Datum: front left corner of the cabinet top, x to the right, y to the rear.
- Carries the left ends of two bridges on top of a welded cabinet.
- Lies on 40 mm tubes at x 0 to 40 and x 160 to 200, joined by cross tubes at y 0 to 40 and y 1,260 to 1,300.
- Posts stand at x 100, y 360 and y 1,180. Each is held from above by four M6 screws at ±51 mm in x and y. One person must be able to fit them without reaching into the bay below.
- Worst load: 765 N along x, 640 mm above the deck on the rear bridge, shared by two posts that a stiff beam joins at the top. Each foot takes a quarter of the moment, about 122 N m.
- A cable loom passes down at x 75, y 1,090, in a grommet for a 44 mm hole.
- Hands rest on its edges.
- 20 a year.

Four screws at 102 mm pitch take the 122 N m as about 600 N of pull on each of two. They are fitted from above only, so the strip itself has to hold the thread. That sets its thickness: 6.35 mm of S235 gives an M6 screw about one diameter of engagement, far more than 600 N needs.

It is a flat laser-cut plate, 200 x 1,300 mm, welded along both tubes. The eight holes are tapped after welding, because the heat would distort finished threads. They fall 9 mm inside the tubes' faces, so the screw tips run free into the bay.

The loom hole is 44 mm, between the tubes and just in front of the rear post. The corners have a 3 mm radius like the tubes below. All outer edges are broken 0.3 mm, for hands and so that paint holds.

The model, in build123d:

```python
"""Left strip. The origin is the middle of its underside, at x 100, y 650 from the brief's datum."""

from build123d import *

UP = (0, 0, 0)


def pm(half, middle=0):
    return (middle - half, middle + half)


def grid(xs, ys, zs, way=UP):
    xs, ys, zs = (v if isinstance(v, tuple) else (v,) for v in (xs, ys, zs))
    return [Location((x, y, z), way) for x in xs for y in ys for z in zs]


def on(hosts, places):
    return [host * place for host in (hosts if isinstance(hosts, list) else [hosts]) for place in places]


T6 = 6.35
T16 = 15.88
EDGE_BREAK = 0.3  # on the cut edges that a hand meets
WIDTH = 1800
DEPTH = 1300
TUBE_R = 3
MID_Y = DEPTH / 2
STRIP_W = 200
STRIP_X = (WIDTH - STRIP_W) / 2
LOOM_PORT = (-825, 1090)  # the cable loom's hole: x from the cabinet's middle, y from its front
FRONT_Y = 360
REAR_Y = 1180
POST_PLATE_HOLES = grid(pm(51), pm(51), T16)
CUT = Mode.SUBTRACT


def pierce(places, d):
    """Holes right through a plate, square to it."""
    with Locations(*[(place.position.X, place.position.Y) for place in places]):
        Cylinder(d / 2, 200, mode=CUT)


def upper_face(body):
    return body.faces().sort_by(Axis.Z)[-1]


def lower_face(body):
    return body.faces().sort_by(Axis.Z)[0]


def outline(points, r=0):
    with BuildSketch(mode=Mode.PRIVATE) as shape:
        area = sum(a[0] * b[1] - a[1] * b[0] for a, b in zip(points, points[1:] + points[:1]))
        Polygon(*(points if area > 0 else points[::-1]), align=None)
        if r:
            fillet(shape.vertices(), r)
    return shape.sketch


def oblong(xs, ys, r=0):
    return outline([(xs[0], ys[0]), (xs[1], ys[0]), (xs[1], ys[1]), (xs[0], ys[1])], r)


def deck_strip():
    with BuildPart() as strip:
        extrude(oblong(pm(STRIP_W / 2), pm(MID_Y), TUBE_R), T6)
        chamfer(upper_face(strip).edges() + lower_face(strip).edges(), EDGE_BREAK)
        pierce(on(grid(0, (FRONT_Y - MID_Y, REAR_Y - MID_Y), 0), POST_PLATE_HOLES), 6)
    return strip.part


with BuildPart() as strip:
    add(deck_strip())
    pierce(grid(LOOM_PORT[0] + STRIP_X, LOOM_PORT[1] - MID_Y, 0), 44)

result = strip.part
```
